Please design the cloth over the back of the thumb for a glove that bends a limp hand by air.

The datum is the seam to the thumb's root, at the crown of the back; X runs toward the tip and Z away from the thumb. The far seam, to the tip's cap, lies in a parallel plane at X = 38.4. Two hard clips are sewn on the outside, centred at X = 14.5, Z = 1.4, tilted up 4°, and at X = 32.6, Z = −0.8, tilted down 18°. Each clip's foot is 14.6 mm long, with stitches 6 mm before and behind its centre.

The thumb is 22 mm thick. Its end joint lies between the clips, 5 mm under the skin, and bends by up to 60°. A palm half joins along both sides, 3.5 mm to the back of the thumb's centre line, by seams on the outside. 3 mm tapes lie just above those seams. We need 20,000 a year.

Over the bending joint the back has to grow. The outside of 1 mm cloth lies 6 mm above the joint, so 60° asks for 1.05 × 6 = 6.3 mm more length. Stretch cloth gives that without holding the joint straight. Only the 6.5 mm between the two clips' nearest stitches can grow, though. From the half-bent rest, 30° are left to bend: 0.52 × 6 = 3.1 mm, or 48% of that cloth. It must therefore be an elastane knit that stretches by 80% or more along the thumb.

It is heat-set over a pad in the half-bent shape given by the clips, which turns 22° between them. At rest the cloth then neither pulls the thumb straight nor bunches under it.

The section is an arc of 12 mm outside radius that fits the 22 mm thumb. It ends above the centre line, so it is less than half round and lifts off its pad. Along each side a lip turns outward, 1 mm thick and 1.9 mm wide. The overlocked seam joins it to the palm half there, outside the glove and away from the skin, and the tape lies directly above.

Both ends are trimmed in parallel planes, 40.0 mm apart. The brief's 38.4 mm is too short for the second clip: its front stitches come at 32.6 + 6 × cos 18° = 38.3, within 0.1 mm of an edge there, and its foot would cover the seam. At X = 40.0 the stitches lie 1.7 mm inside the edge. The designers of the palm half and the cap are asked to move their edges to X = 40.0 too, which makes the palm half 1.6 mm longer and the cap as much shorter. The clip's foot still ends only 0.4 mm short of the edge, over the seam's thread, so the cap is sewn on before that clip.

The model, in build123d:

```python
"""Thumb back. The clips on it hold an air bellows, made in lengths with groups of folds between the clips; the cloth is drawn from the bellows' axis."""

import functools
import math
from build123d import *

CLIP_W = 6
POST_H = 10.5  # the bellows' axis above the cloth
SLEEVE_CLOTH = 1
BONE = 5  # the wearer's joints lie this far under the skin; a knuckle lies some 3 deeper
ARM = POST_H + SLEEVE_CLOTH + BONE  # from the bellows' axis to the joints; the cloth between the clips stretches
TAPE_W = 3
SIDE_SEAM = ARM + TAPE_W / 2 + SLEEVE_CLOTH  # a digit's side seams lie this far under the bellows' axis
SEAM_LIP, SEAM_FOLD = 1, 0.1  # how far the side seams' lips stand out beyond the digit's radius, and the radius of their fold
ROOT_SEAM = 8.5  # where a digit's back and palm meet its root sleeve, beyond the clip on that sleeve
CAP_SHIFT = {"thumb": 1.65}  # the thumb's cap seam lies so much nearer the tip, clear of the stitches of the clip before it
LENGTHS = {
    "root": [(10, 22, 4)],
    "knuckle": [(20, 24, 5), (8, 24.5, 4)],
    "middle": [(27, 23.5, 5), (8, 20, 4)],
    "short": [(27, 23.5, 5)],
    "tip": [(22, 22.5, 5), (8, 20, 4)],
}
SIZES = {
    "thumb": (12, 12, ("root", "knuckle", "tip")),
    "finger": (10.5, 0, ("root", "knuckle", "middle", "tip")),
    "little": (9.5, 0, ("root", "middle", "short", "tip")),
}


def at(place, x=0, y=0, z=0):
    """A point given in a place's own coordinates."""
    return (place * Pos(x, y, z)).position


def way(place, x=0, y=0, z=0):
    """A direction given in a place's own coordinates."""
    return at(place, x, y, z) - place.position


def along(folds, part, beyond=0):
    """A place on a group's centre line: part 0 to 1 through its folds, and so far straight on. The group's middle is the origin."""
    bend, pitch, _ = folds
    radius = (pitch - CLIP_W) / math.radians(bend)
    return Pos(0, 0, -radius) * Rot(0, bend * (part - 0.5), 0) * Pos(beyond, 0, radius)


def chain(kind, first=Location()):
    """The places of a length's clips, and of the groups between them."""
    clips, middles = [first], []
    for folds in LENGTHS[kind]:
        middles.append(clips[-1] * along(folds, 0, -CLIP_W / 2).inverse())
        clips.append(middles[-1] * along(folds, 1, CLIP_W / 2))
    return clips, middles


def pitch_of(place):
    """How far a place's X points downward, in degrees."""
    return -math.degrees(math.atan2(way(place, 1).Z, way(place, 1).X))


@functools.cache
def skeleton(size):
    """A digit about its knuckle: the clips of each length that moves, and the joints, each with X along the bone beyond it."""
    lengths, hinges, start, bone = [], [], Location(), Pos(0, 0, -ARM)
    for kind in SIZES[size][2][1:]:
        clips, middles = chain(kind, start)
        cloth = at(clips[-1], z=-POST_H)  # the feet of both clips on a bone stand on its cloth
        beyond = Location(cloth, (middles[-1] if len(middles) > 1 else clips[-1]).orientation) * Pos(0, 0, POST_H - ARM)
        step = bone.inverse() * beyond
        hinges.append(beyond * Pos(-step.position.Z / way(step, 1).Z, 0, 0))
        lengths.append(clips)
        start, bone = clips[-1], beyond
    knuckle = hinges[0].inverse()
    return [[knuckle * clip for clip in clips] for clips in lengths], [knuckle * hinge for hinge in hinges]


def plane_of(place):
    """The plane square to a place's X."""
    return Plane(place.position, way(place, y=1), way(place, 1))


def root_seam(size):
    """The origin of a digit's back and palm, from the clip on its root sleeve."""
    return Location((ROOT_SEAM, 0, -POST_H), (0, SIZES[size][1], 0))


@functools.cache
def finger_clips(size):
    """A digit's clips from its root sleeve to its tip, about its root seam."""
    clips = [clip for length in skeleton(size)[0] for clip in length[1:]]
    return [(clips[0] * root_seam(size)).inverse() * clip for clip in clips]


def cap_seam(size):
    """Where a digit's back and palm meet its cap: parallel or square to the root seam, as they are trimmed"""
    radius, tip = SIZES[size][0], finger_clips(size)[-1]
    mitre = 90 * round(pitch_of(tip) / 90) - pitch_of(tip)
    return tip * Location((-radius * abs(math.tan(math.radians(mitre))) - SLEEVE_CLOTH, 0, -POST_H - radius), (0, mitre, 0)) * Pos(CAP_SHIFT.get(size, 0), 0, 0)


def finger_line(size, drop, before=CLIP_W, after=0):
    """A line so far under the bellows' axis: straight at each clip and bent between them. It runs on before the first clip and after the last."""
    clips = finger_clips(size)
    with BuildLine() as line:
        ends = [at(clip, side * CLIP_W / 2, 0, -drop) for clip in clips for side in (-1, 1)]
        ends[0], ends[-1] = at(clips[0], -before, 0, -drop), at(clips[-1], after, 0, -drop)
        for k, clip in enumerate(clips):
            Line(ends[2 * k : 2 * k + 2])
            if k + 1 < len(clips):
                TangentArc(ends[2 * k + 1 : 2 * k + 3], tangent=way(clip, 1))
    return line.wire()


def finger_run(size, section, before=CLIP_W, after=0):
    """A section about the bellows' axis, swept along a digit."""
    return Part() + [Solid.sweep(plane_of(finger_clips(size)[0] * Pos(-before, 0, 0)) * face, finger_line(size, 0, before, after)) for face in section.faces()]


def finger_section(size, side, wall=0.0, lip=SEAM_LIP):
    """The section of a digit's back (side 1) or palm (-1), less a wall, on a bar as wide as its lips."""
    radius, fold = SIZES[size][0], side * (SLEEVE_CLOTH - wall) - SIDE_SEAM
    with BuildSketch() as section:
        with Locations(Location((0, -POST_H - radius), -90 * side)):
            Circle(radius - wall)
        split(bisect_by=Plane.ZX.offset(fold), keep=Keep.TOP if side > 0 else Keep.BOTTOM)
        with Locations((0, fold - side * SLEEVE_CLOTH)):
            Rectangle(2 * (radius + lip), 2 * SLEEVE_CLOTH)
        fillet(section.vertices().filter_by_position(Axis.X, -radius, radius), SEAM_FOLD + wall)
    return section.sketch


@functools.cache
def finger_half(size, side):
    """A digit's back or palm: one piece of stretch cloth over its joints, with a lip for each side seam."""
    run = finger_run(size, finger_section(size, side) - finger_section(size, side, SLEEVE_CLOTH))
    with BuildPart() as half:
        add(run)
        split(bisect_by=Plane.YZ, keep=Keep.TOP)
        split(bisect_by=plane_of(cap_seam(size)), keep=Keep.BOTTOM)
    return half.part


result = finger_half('thumb', 1)
```
